Four toothed cores, each 12 mm long, turn inside a stepper motor's stator. This sheet makes up nearly all of them: 1.84 million a year.

- The stator's bore is 34.0 mm, with teeth 0.90 mm wide at their tips; the air gap is 0.10 mm.
- The drive expects 50 electrical cycles per turn.
- The cores work in pairs with a ring magnet, 32 mm outside and 11.2 mm inside, between them. In each pair the teeth of one core must stand half a pitch on from the other's.
- The shaft's seat is 10.96 mm, with one keyway 3 mm wide whose floor lies 4.5 mm from the axis. The cores are bonded to it, and the rotor is then ground on its shaft to 33.8 mm.
- Together the cores pass 2 N m to the shaft.
- The flux in the teeth pulsates at up to about 1700 Hz.
- Each core must hold together as a block before it goes on the shaft.

Fifty cycles a turn means fifty teeth. On a 33.8 mm rotor their pitch is 2.12 mm. Each is 0.90 mm wide at its tip, like the stator's, with gaps 0.8 mm deep. Coated electrical steel of 0.5 mm limits the eddy currents, and stamping is the only sensible way to make this many.

The sheet is stamped at 34.0 mm, which leaves 0.1 mm on the radius to grind off. A core can sit 0.02 mm off centre on its seat, so if the sheet were stamped at 33.8 mm, grinding it true would open the air gap from 0.10 to at least 0.12 mm. The gaps between the teeth are stamped 0.9 mm deep, and grinding leaves 0.8 mm. Each core ends in one sheet of another shape, whose designer is asked for the same 34.0 mm.

The half-pitch shift needs no second shape. A key stands in the 11 mm bore, and the teeth are set a quarter pitch, 1.8°, off it. Turn a core over on the same keyway and its teeth land 3.6° further on, which is half a pitch.

The key is 2.97 mm wide and 0.9 mm high, so it clears the keyway's floor by 0.1 mm. Over 48 mm of cores, 2 N m puts only about 20 MPa on its flank, even without the adhesive.

Four half-sheared pegs at radius 11, 2 mm across and 0.25 mm high, press each sheet into the next.

The part in CadQuery (millimetres):

```python
"""Rotor lamination."""

import math
import cadquery as cq

SHEET = 0.5
BORE_D = 34
TOOTH_W = 0.86
TOOTH_H = 0.8
LOCK_D, LOCK_H, LOCK_PRESS = 2, 0.25, 0.02
AIR_GAP, ROTOR_TEETH, ROTOR_LOCK_R = 0.1, 50, 11
ROTOR_D = BORE_D - 2 * AIR_GAP
GRIND_STOCK = 0.1  # on the radius: the bonded cores are ground to ROTOR_D on their shaft
STAMPED_D = ROTOR_D + 2 * GRIND_STOCK
CORE_BORE = 11
KEYWAY_W = 3
KEY_H = 0.9
KEY_PLAY = 0.03


def turned(point, angle):
    """A point of the XY plane, turned about the shaft."""
    c, s = math.cos(math.radians(angle)), math.sin(math.radians(angle))
    return (point[0] * c - point[1] * s, point[0] * s + point[1] * c)


QUARTERS = (0, 90, 180, 270)
ROTOR_LOCKS = [turned((ROTOR_LOCK_R, 0), a) for a in QUARTERS]


def tooth_gap(radius, pitch, depth):
    """The gap between two teeth whose tips lie on the radius; depth runs outward, or inward if negative."""
    mouth = radius * math.radians(pitch) - TOOTH_W
    return [(radius - depth / 4, -mouth / 2), (radius + depth, -mouth / 2 + 0.1), (radius + depth, mouth / 2 - 0.1), (radius - depth / 4, mouth / 2)]


def rotor_outline(diameter=ROTOR_D):
    """The teeth stand a quarter pitch off the key, so a core that is turned over stands half a pitch on."""
    pitch = 360 / ROTOR_TEETH
    gap = tooth_gap(ROTOR_D / 2, pitch, -TOOTH_H)
    gaps = cq.Workplane("XY")
    for i in range(ROTOR_TEETH):
        gaps = gaps.polyline([turned(p, (i + 0.25) * pitch) for p in gap]).close()
    return cq.Workplane("XY").circle(diameter / 2).extrude(SHEET).cut(gaps.extrude(SHEET))


def rotor_bore():
    """With the key, on +X, that runs in the shaft's keyway."""
    key = (
        cq.Workplane("XY")
        .center(CORE_BORE / 2, 0)
        .rect(2 * KEY_H, KEYWAY_W - KEY_PLAY)
        .extrude(SHEET)
        .edges("|Z")
        .fillet(0.25)
    )
    return cq.Workplane("XY").circle(CORE_BORE / 2).extrude(SHEET).cut(key)


lock_pockets = cq.Workplane("XY").pushPoints(ROTOR_LOCKS).circle(LOCK_D / 2).extrude(LOCK_H)
lock_bosses = (
    cq.Workplane("XY", origin=(0, 0, SHEET))
    .pushPoints(ROTOR_LOCKS)
    .circle((LOCK_D + LOCK_PRESS) / 2)
    .extrude(LOCK_H)
)

result = rotor_outline(STAMPED_D).cut(rotor_bore()).cut(lock_pockets).union(lock_bosses)
```
